The robot's centre lamp must shine straight ahead, but the chin behind it slopes. Design the seat between the two.

Coordinates are in mm: x forward, y left, z up from the ground. The lamp is 76 wide, 25 high and 9 deep, with 4 mm corners, and weighs 28 g. Its front belongs at x 334, centred on y 0, z 175. The chin's surface on the centreline rises straight from x 299 at z 147 to x 317 at z 184, then curves forward over the lamp, through x 320 at z 189 to x 334 at z 199. In plan it is bowed to a radius of about 850.

The lamp's lead leaves the middle of its back and enters the chin through an 8 mm hole at y 0, z 175. It gets rain and stone chips, and should look like part of the white face. Volume is 40 a year.

The back has to follow a surface that slopes by 25° and is bowed as well, while the front stays upright. That is easy to print and awkward to mill. At 40 a year, nylon powder printing needs no tool, and white paint matches the face.

The pod is a solid wedge. Behind the lamp it is about 6 mm thick at the top and 19 mm at the bottom. Its back keeps 0.1 mm off the chin for adhesive, so the whole area bonds.

The lamp sits in a pocket with 0.3 mm of play all round and a 1.5 mm wall. The wall stops 3 mm behind the lamp's front, so it throws no shadow on the lenses and still holds 6 mm of the lamp's depth. An 8 mm hole runs straight back for the lead. The lamp is glued to the pocket's floor, with an unbroken ring of adhesive round this hole, so that rain in the gap can't follow the lead into the chin.

The model, in FreeCAD:

```python
"""Middle lamp pod."""

import math

import FreeCAD as App
import Part
from FreeCAD import Vector

HALF_W = 245
FRONT_X = 243
DRAFT = 3  # of the formed shells
BOND = 0.1  # adhesive between a formed shell and what is bonded to it
RIM_BAND, RIM_STEP = 3, 12  # the side wall keeps its full width over the band, then steps in to the chin
FACE_ROWS = [
    (199, 335, 294, 0, 16, 5), (189, 319, 280, 0, 14, 5),  # lamp recess
    (147, 299, 270, 0, 12, 0),
]
LAMP = (76, 25, 9)
LAMP_Z = 175
MIDDLE_LAMP_X = 334
LEAD_HOLE = 8


def slope(degrees):
    return math.tan(math.radians(degrees))


def oblong(x, w, h, r, length):
    """A block with rounded corners, running back from x around the lamp's axis."""
    box = Part.makeBox(length, w, h, Vector(x - length, -w / 2, LAMP_Z - h / 2))
    return box.makeFillet(r, [e for e in box.Edges if e.BoundBox.XLength > length / 2])


def mix(p, q, f):
    return [a + (b - a) * f for a, b in zip(p, q)]


def way(p, q):
    return [b - a for a, b in zip(p, q)]


def bowed_front(nose_x, corner_x, wall_at, lean, r):
    """The left corner of a bowed front: its points on the side wall, at mid-corner and on the bow. wall_at(x) is the side wall's y."""
    sag, half = nose_x - corner_x, wall_at(corner_x)
    bow = (half * half + sag * sag) / (2 * sag)
    pole = Vector(nose_x - bow, 0, 0)
    along_wall = Vector(1, -lean, 0).normalize()
    out = Vector(lean, 1, 0).normalize()
    start = Vector(0, wall_at(0), 0) - out * r
    along = (pole - start).dot(along_wall)
    centre = start + along_wall * (along + math.sqrt((bow - r) ** 2 - (pole - start).Length ** 2 + along ** 2))
    ahead = (centre - pole).normalize()
    return centre + out * r, centre + (out + ahead).normalize() * r, centre + ahead * r


def flipped(point):
    return Vector(point.x, -point.y, point.z)


def side_wall(x):
    return HALF_W - slope(DRAFT) * (x - FRONT_X)


def face_section(row, way, wall):
    """One plan section of the face, or of the surface that lies wall under it."""
    z, nose_x, corner_x, inset, r, _ = row
    normals = [Vector(rate, -way[0], 0).normalize() for rate in (way[1], way[2], -way[3])]
    rise = -wall * (normals[0].x + normals[1].x) / 2
    nose_in, corner_in, side_in = [(wall + n.x * rise) / n.y for n in normals]
    nose_x, corner_x = nose_x - nose_in, corner_x - corner_in + 0.3 * wall
    step_x, back_x = FRONT_X + RIM_BAND, FRONT_X - 12

    def rim(x):
        return side_wall(x) - wall

    def chin(x):
        return side_wall(x) - inset - side_in

    a, b, c = bowed_front(nose_x, corner_x, chin, slope(DRAFT), r - wall)
    p0 = Vector(back_x, rim(back_x), 0)
    p1 = Vector(step_x, rim(step_x), 0)
    p2 = Vector(step_x + RIM_STEP, chin(step_x + RIM_STEP), 0)
    nose = Vector(nose_x, 0, 0)
    p0, p1, p2, a, b, c, nose = [Vector(p.x, p.y, z + rise) for p in (p0, p1, p2, a, b, c, nose)]
    f = flipped
    curves = [
        Part.LineSegment(f(p0), p0),
        Part.LineSegment(p0, p1),
        Part.LineSegment(p1, p2),
        Part.LineSegment(p2, a),
        Part.Arc(a, b, c),
        Part.Arc(c, nose, f(c)),
        Part.Arc(f(c), f(b), f(a)),
        Part.LineSegment(f(a), f(p2)),
        Part.LineSegment(f(p2), f(p1)),
        Part.LineSegment(f(p1), f(p0)),
    ]
    return Part.Wire([curve.toShape() for curve in curves])


# The face behind the lamp, with its adhesive: a rounded crease and the straight run below it
before, here, after = FACE_ROWS
enter = mix(here, before, here[-1] / math.dist(here[:2], before[:2]))
leave = mix(here, after, here[-1] / math.dist(here[:2], after[:2]))
middle = mix(here, mix(enter, leave, 0.5), 0.5)

top = face_section(enter, way(before, here), -BOND)
crease = face_section(middle, way(enter, leave), -BOND)
bottom = face_section(leave, way(here, after), -BOND)
end = face_section(after, way(here, after), -BOND)
face_crease = Part.makeLoft([top, crease, bottom], True, False, False, 8)
face_below = Part.makeLoft([bottom, end], True, True)

pod = oblong(MIDDLE_LAMP_X - 3, LAMP[0] + 3.6, LAMP[1] + 3.6, 5.8, 32)
pod = pod.cut(oblong(MIDDLE_LAMP_X, LAMP[0] + 0.6, LAMP[1] + 0.6, 4.3, LAMP[2]))
pod = pod.cut(Part.makeCylinder(LEAD_HOLE / 2, 110, Vector(FRONT_X, 0, LAMP_Z), Vector(1, 0, 0)))
pod = pod.cut(face_crease).cut(face_below)

result = max(pod.Solids, key=lambda s: s.Volume)
Part.show(result)
```
